One shaft joins a drone's propeller to its motor and keeps the rotor from flying off. Heights are in mm above the motor's mounting face, z = 0.
- Two ball bearings, 1.5 bore, at z = 0 to 2 and 4.1 to 6.1; a close push fit.
- A rotor cap, bored 1.48, is pressed on from z = 6.3 to 7.8.
- A propeller grips the shaft from z = 9 upward and needs 5 of length.
- Below the lower bearing lie a 0.2 washer and then an E-clip for a 1.2 groove, 0.3 thick. The clip carries the thrust.
- The frame's seat is 1.4 thick and open beneath the shaft, so that a tool can back the shaft's foot while the propeller goes on, with about 60 N.
- Thrust 0.6 N, torque up to 10 mN·m in a throttle step, 60,000 rpm, open to damp room air.
- 80,000 a year.

Bearing fits and two press fits all use the same 1.5 mm diameter, so the shaft is one plain cylinder, ground centreless after hardening. Stainless steel 420 hardens and needs no coating in room air. A sliding-head lathe turns it from bar before hardening, with the groove and both chamfers in one go, which suits 80,000 a year and wastes little. A header could cut and point wire, but not form the groove.

It runs from z = −1.5 to 14, 15.5 mm in all. The top gives the propeller its 5 mm. The foot ends 0.1 mm below the frame's seat, where a tool can reach it.

The clip's groove is 1.2 mm in diameter and 0.4 mm wide, from z = −0.6 to −0.2. The 0.3 mm clip fits with 0.1 mm of play, just under the washer.

Pressing on the rotor cap is the hardest load. Its 0.02 mm of interference makes the cap's 6061-T6 aluminium yield, so it grips 7.1 mm² of shaft with at most 320 MPa; at a friction of 0.2 that takes up to 450 N. Even if all of it passed through the groove's 1.13 mm², that would be 400 MPa, and hardened 420 yields at about 1,300 MPa. Pressing on the propeller, with 60 N, puts only 53 MPa on the groove. A throttle step gives only 16 × 10/(π × 1.5³) = 15 MPa. Both ends have 0.15 mm chamfers to lead into the bearings and the propeller.

The part in build123d (millimetres):

```python
"""Motor shaft."""

from build123d import *

SHAFT_D, SHAFT_L, SHAFT_FOOT, SHAFT_CHAMFER = 1.5, 15.5, -1.5, 0.15
GROOVE_D, GROOVE_Z, GROOVE_W = 1.2, -0.6, 0.4  # for a DIN 6799 1.2 clip; its 0.34 groove is widened to the thinnest blade


def turned(profile):
    """A body of revolution about z from its (radius, z) corners."""
    with BuildPart() as body:
        with BuildSketch(Plane.XZ):
            Polygon(*profile, align=None)
        revolve(axis=Axis.Z)
    return body.part


def ring(outside, inside, height, z=0):
    with BuildPart() as body:
        with BuildSketch(Plane.XY.offset(z)):
            Circle(outside / 2)
            Circle(inside / 2, mode=Mode.SUBTRACT)
        extrude(amount=height)
    return body.part


r, top = SHAFT_D / 2, SHAFT_FOOT + SHAFT_L
with BuildPart() as shaft:
    add(turned([(0, SHAFT_FOOT), (r - SHAFT_CHAMFER, SHAFT_FOOT), (r, SHAFT_FOOT + SHAFT_CHAMFER), (r, top - SHAFT_CHAMFER), (r - SHAFT_CHAMFER, top), (0, top)]))
    add(ring(SHAFT_D + 1, GROOVE_D, GROOVE_W, GROOVE_Z), mode=Mode.SUBTRACT)

result = shaft.part
```
